This part anchors a solar module clamp in its rail. Heights are from the rail's top face, on the screw's vertical axis.

- Rail channel: mouth 14.3 mm, widening to 15.5 mm at the top; lips 4.2 mm thick; floor 6 mm under them.
- Goes in from above by hand, with at most 100 N, and stands upright.
- An M6 × 1 screw, 5.79 to 5.97 mm over the thread, runs in it from above. Its tip is at about +12 mm on delivery. In use it is between +8.3 and -6.7 mm, and the part must then be unable to leave the rail. With the screw backed out, it must come free.
- Module frames stand 19.7 mm apart along the rail.
- The clamp's upper half comes down to +27.2 mm. A rubber ring, 7.5 mm across, hangs 0.9 mm below that around the screw.
- Screw pull: up to 5.6 kN. Wind: 1.5 kN.
- Outdoors, 25 years; 500,000 a year.

The part must be soft going in and rigid afterwards, so two legs act as springs and the screw locks them. Extruded 6061-T6, sawn 19 mm long, gives spring, hooks and thread in one piece.

The hooks measure 16.2 mm across, so each closes 0.95 mm at the mouth. The legs' walls are 1.3 mm thick, and slots beside the boss lengthen them to 12.6 mm. Only this length bends noticeably, so an estimated 43 N a hook then gives 43 × 26.6 / 5.35 = 214 MPa, under the yield of 240.

Shoes 5.65 mm apart meet even the thinnest screw, and their parallel faces reach high enough for the tip's highest working position. Below them the legs thicken to a 3.65 mm neck, which sees about 226 MPa at 5.6 kN. Shoulders 17.5 mm across land on the rail.

The boss is 8 mm deep for thread and bending strength. Drilling and tapping stop there, above the shoes. The 7.5 mm countersink starts the screw and gives the ring room.

CAD program (CadQuery, mm):

```python
"""Base. Heights are from the tips of the hooks; the rail's top face is at 7.5 with the hooks drawn up under its lips."""

import cadquery as cq
from math import cos, radians, sin, tan

THREAD_D = 6
CORNER_R = 0.4  # an extrusion die leaves no sharp corner
BASE_W, BASE_L, BASE_H = 17.5, 19, 33.5
WALL = 1.3  # the leg's spring
BRIDGE_T, BOSS_W, BOSS_H, SLOT_R = 3.6, 10, 8, 0.8
VEE_W, VEE_H, VEE_R = 4.6, 1.4, 1
SCORE_W, SCORE_H = 1.2, 0.4  # groove that centres the drill
SINK_D, SINK_ANGLE = 7.5, 90  # starts the screw, and gives the ring room on low frames
ARM_Z, ARM_T = 15.4, 1.9
SHOE_Z, SHOE_H, SHOE_T, SHOE_BACK_W = 14, 5.5, 1.6, 10.2
SHOE_GAP = THREAD_D - 0.35  # gauged to +-0.1, so that the thinnest M6-6g screw, 5.79, still bears on both shoes
SHOE_LEAD, SHOE_LEAD_H, SHOE_R = 30, 1, 1.5  # short, so that full threads lie between the shoes on high frames
THIGH_W, KNEE_W, KNEE_Z, ANKLE_Z, LEG_R = 12.8, 11.4, 11.5, 5.5, 3
ANKLE_W, THROAT_W, THROAT_R = 6.2, 13.3, 0.6
TOE_W, TOE_BEVEL, CHIN_R = 11.4, 45, 1.5
HOOK_W, HOOK_Z, HOOK_RAKE = 16.2, 3.3, 12
HOOK_LEAD = 25  # the bevel that rides over the rail's lip
NECK_W, NECK_R = 14.4, 0.8
SHOULDER_Z = 7.8  # the land that stands on the rail is flat for only 0.4, between its radii


def slope(angle):
    return tan(radians(angle))


def both_sides(half):
    """A symmetric outline from the corners (across, up, radius) of one half."""
    return half + [(-u, v, r) for u, v, r in reversed(half) if u]


SHOE_TOP, ARM_TOP = SHOE_Z + SHOE_H, ARM_Z + ARM_T
TOE_Z = CORNER_R - CORNER_R / sin(radians(TOE_BEVEL))  # the rounded tip lies at 0
BARB_ANGLE = (90 - HOOK_LEAD - HOOK_RAKE) / 2  # half of the barb's point
BARB_REACH = CORNER_R / sin(radians(BARB_ANGLE))  # from the centre of its radius to its sharp corner
BARB_X = HOOK_W / 2 - CORNER_R + BARB_REACH * cos(radians(HOOK_RAKE + BARB_ANGLE))
BARB_Z = HOOK_Z - CORNER_R + BARB_REACH * sin(radians(HOOK_RAKE + BARB_ANGLE))
CHIN_H = (BARB_X - TOE_W / 2 - (BARB_Z - TOE_Z) * slope(HOOK_LEAD)) / (slope(TOE_BEVEL) - slope(HOOK_LEAD))  # both bevels meet
BASE_SECTION = both_sides([
    # bridge, from the vee outward
    (0, BASE_H - BOSS_H + VEE_H, VEE_R),
    (VEE_W / 2, BASE_H - BOSS_H, CORNER_R),
    (BOSS_W / 2, BASE_H - BOSS_H, CORNER_R),
    (BOSS_W / 2, BASE_H - BRIDGE_T, SLOT_R),
    (BASE_W / 2 - WALL, BASE_H - BRIDGE_T, SLOT_R),
    # arm and shoe
    (BASE_W / 2 - WALL, ARM_TOP, CORNER_R),
    (SHOE_BACK_W / 2, ARM_TOP, CORNER_R),
    (SHOE_BACK_W / 2, SHOE_TOP, CORNER_R),
    (SHOE_GAP / 2 + SHOE_LEAD_H * slope(SHOE_LEAD), SHOE_TOP, CORNER_R),
    (SHOE_GAP / 2, SHOE_TOP - SHOE_LEAD_H, SHOE_R),
    (SHOE_GAP / 2, SHOE_Z, CORNER_R),
    (SHOE_GAP / 2 + SHOE_T, SHOE_Z, CORNER_R),
    (SHOE_GAP / 2 + SHOE_T, ARM_Z, CORNER_R),
    # inside of the leg
    (THIGH_W / 2, ARM_Z, CORNER_R),
    (KNEE_W / 2, KNEE_Z, LEG_R),
    (ANKLE_W / 2, ANKLE_Z, LEG_R),
    (ANKLE_W / 2, TOE_Z + (TOE_W - ANKLE_W) / 2 / slope(TOE_BEVEL), CORNER_R),
    # hook, groove for the rail's lip, shoulder
    (TOE_W / 2, TOE_Z, CORNER_R),
    (TOE_W / 2 + CHIN_H * slope(TOE_BEVEL), TOE_Z + CHIN_H, CHIN_R),
    (BARB_X, BARB_Z, CORNER_R),
    (THROAT_W / 2, BARB_Z - (BARB_X - THROAT_W / 2) * slope(HOOK_RAKE), THROAT_R),
    (NECK_W / 2, SHOULDER_Z, NECK_R),
    (BASE_W / 2, SHOULDER_Z, CORNER_R),
    # top
    (BASE_W / 2, BASE_H, CORNER_R),
    (SCORE_W / 2, BASE_H, CORNER_R),
    (0, BASE_H - SCORE_H, CORNER_R),
])


def rounded(corners):
    """The sketch inside corners (across, up, radius)."""
    points = [(u, v) for u, v, _ in corners]
    outline = cq.Sketch().polygon(points + points[:1])
    for u, v, r in corners:
        if r:
            outline.reset().vertices(cq.selectors.NearestToPointSelector((u, v, 0))).fillet(r)
    return outline.reset()


base = (
    cq.Workplane("XZ")
    .placeSketch(rounded(BASE_SECTION))
    .extrude(BASE_L / 2, both=True)
    .copyWorkplane(cq.Workplane("XY", origin=(0, 0, BASE_H)))
    .pushPoints([(0, 0)])
    .cskHole(THREAD_D, SINK_D, SINK_ANGLE, depth=BOSS_H)  # ISO 261 M6, through the boss only
)

result = base
```
